- Job: keep a horizontal ledge from bending down where it stands out from a vehicle's side beam.
- Datum: the inner corner between the ledge's top and the beam's upright web. The brace is welded to both.
- A roller on the ledge presses down with 7 kN, 175 mm out from the web. Take it that one brace may bear all of it.
- The beam's web is 6.35 mm thick. Its top flange, on the far side of the web, lies 247 to 253 mm above the ledge.
- Room: the roller's track begins 138 mm from the web, and moving lift arms need everything beyond 125 mm. The lowered table comes to 269 mm above the ledge.
- Yearly need: 240.

The roller's moment is 7 kN × 175 mm = 1.2 kN m. A short brace would pull on the middle of a 6.35 mm web and bend it. This one is 248 mm high, so its top just reaches the underside of the beam's flange, and the flange takes the pull of about 5 kN.

Its foot reaches 115 mm out, 10 mm short of the lift arms' space. A sloping edge joins foot and top, because little force runs in the outer corner. Both tips are cut square at 15 mm, which leaves metal to end the welds on.

The piece is laser-cut from 9.53 mm S355. At its root the bending stress is only about 12 MPa, so the height is there for the flange, not for strength.

The part in CadQuery (millimetres):

```python
"""Sill gusset. It reaches up to the beam's top flange, which takes its pull."""

import cadquery as cq

T6 = 6.35
T10 = 9.53
BOTTOM = 30
BEAM_H = 279.4
BEAM_TOP = BOTTOM + BEAM_H
PIN_Z = 90
ROLLER_D = 55
TRACK_T = T6
SILL_TOP = PIN_Z - ROLLER_D / 2 - TRACK_T


def plate(points, t):
    """Flat plate about z = 0."""
    return cq.Workplane("XY").polyline(points).close().extrude(t / 2, both=True)


high = round(BEAM_TOP - SILL_TOP) - 5

result = plate([(0, 0), (115, 0), (115, 15), (15, high), (0, high)], T10)
```
